A handling arm stands on a round steel column, which is welded upright on a square foot plate. Ribs are to stiffen that joint.

- Column: 168 mm outside, wall 7. Foot plate: 400 x 400 x 20, steel, weldable.
- Four ribs stand on the plate's diagonals, against the column.
- On the same diagonals, 226 mm from the column's axis, are M20 bolts with washers 37 across. They must stay free.
- A fillet weld runs right round the column's foot and must not be interrupted.
- Bending moment at the foot: 4.9 kN m, from any direction, reversing as the arm swings round.
- Indoors, painted with the column.
- 240 ribs a year.

The rib carries force between two faces at a right angle, so a flat triangle of 10 mm S355 does the job. It is laser-cut, needs no bending and welds readily to its neighbours.

It reaches 110 mm out from the column, to a radius of 194. The bolt's washer begins at 208, which leaves 14 mm. Up the column it runs 220 mm, twice its foot, to lead the force gently into the thin tube wall.

If the two ribs in line with the load took the whole moment, each would carry about 4.9 kN m / 0.29 m = 17 kN. On a foot 98 mm long and 10 thick that is 17 MPa.

The inner corner is cut off by 12 x 12, so the column's weld passes beneath. The two outer tips end in 15 mm edges: a sharp tip would burn away in welding.

The model, in CadQuery:

```python
"""Gusset, drawn lying flat: x runs outward from the column's face, 84 from its axis, and y up the column from the foot plate."""

import cadquery as cq

GUSSET_L, GUSSET_H, GUSSET_T = 110, 220, 10

result = (
    cq.Workplane("XY")
    .polyline([(12, 0), (GUSSET_L, 0), (GUSSET_L, 15), (15, GUSSET_H), (0, GUSSET_H), (0, 12)])
    .close()
    .extrude(GUSSET_T)
)
```
